This part closes off the open, wet end of a buoyancy cylinder and stops its piston. Heights are from the cylinder's lower end face, up positive.

- Cylinder: 180 mm bore, 189.9 mm outside over its lowest 10 mm. The part must centre it.
- Piston: 179.4 mm across, with a 1 mm chamfer. It must land at height 0.
- Six M8 stays run past the cylinder on a 104 mm radius, every 60 degrees from 0, and draw the part up against it.
- A screen lies underneath, held by the same stays. Its openings reach a 77 mm radius and must stay free.
- The buoy is launched with the piston down, and the air under it must then escape sideways.
- The drive can press the piston down with 6 kN.
- Room: inside a flooded tube of 262 mm bore. The tube slides on from below, and eight screw ends in it pass the part at a 121 mm radius. Sea water and oil.
- Needed: two a year.

The piston's 6 kN passes through this ring into six stays, 1 kN each, so it needs a firm shelf and little else. I turn it from 6061 tube and anodise it against sea water.

A recess 190 mm across and 8 mm deep centres the cylinder. Its floor is the stop. The bore is 164 mm, which clears the screen's 154 mm of openings and still leaves a landing from 164 to 177.4 mm: 3,590 mm², or 1.7 MPa at 6 kN. Below the shelf the ring is 12 mm thick.

The outside is 228 mm. That leaves 5.5 mm of metal outside the 9 mm stay holes and 17 mm of water round the ring in its tube. The tube's screw ends pass it with 7 mm to spare.

Three 5 mm holes run outward 4 mm below the shelf, at 30, 150 and 270 degrees, midway between stays. With the piston down, they let out most of the air under it.

CAD program (build123d, mm):

```python
"""End ring."""

import math
from build123d import *

def polar(r, angle):
    return r * math.cos(math.radians(angle)), r * math.sin(math.radians(angle))


def around(r, count, start=0):
    return [polar(r, start + 360 * k / count) for k in range(count)]


CLEAR = {2.5: 2.9, 3: 3.4, 4: 4.5, 5: 5.5, 6: 6.6, 8: 9}
EDGE = 0.5
CYLINDER_SEAT = 190
END_RING_D, END_RING_BORE, END_RING_T, END_RING_SEAT = 228, 164, 12, 8
END_RING_VENT, END_RING_VENT_Z, END_RING_VENTS = 5, -4, (30, 150, 270)
STAY_AT = around(104, 6)
BELOW = (Align.CENTER, Align.CENTER, Align.MAX)
FLIP, OUTWARD = Rot(180, 0, 0), Rot(0, 90, 0)


def radial(angle, r, z, y=0):
    """A place on the side of a round piece: its z points outward, its x down."""
    return Rot(0, 0, angle) * Pos(r, y, z) * OUTWARD


def on(points, z, down=False):
    """Places on a level face, looking up or down."""
    return [Pos(x, y, z) * FLIP if down else Pos(x, y, z) for x, y in points]


def profile(*corners):
    """The half section of a turned piece, from corners (diameter, z) or (diameter, z, chamfer)."""
    with BuildSketch(Plane.XZ) as half:
        with BuildLine():
            Polyline(*[(c[0] / 2, c[1]) for c in corners], close=True)
        make_face()
        for d, z, size in (c for c in corners if len(c) == 3):
            chamfer(half.vertices().sort_by_distance((d / 2, z, 0))[0], size)
    return half.sketch


def drilled(d, depth, places):
    with Locations(*places):
        Cylinder(d / 2, depth, align=BELOW, mode=Mode.SUBTRACT)


with BuildPart() as ring:
    revolve(profile((END_RING_BORE, -END_RING_T, 1), (END_RING_D, -END_RING_T, EDGE), (END_RING_D, END_RING_SEAT, EDGE), (CYLINDER_SEAT, END_RING_SEAT, 1), (CYLINDER_SEAT, 0), (END_RING_BORE, 0)))
    drilled(CLEAR[8], END_RING_T + END_RING_SEAT, on(STAY_AT, END_RING_SEAT))
    drilled(END_RING_VENT, (END_RING_D - END_RING_BORE) / 2 + 1, [radial(a, END_RING_D / 2, END_RING_VENT_Z) for a in END_RING_VENTS])  # let the air out from under the piston

result = ring.part
```
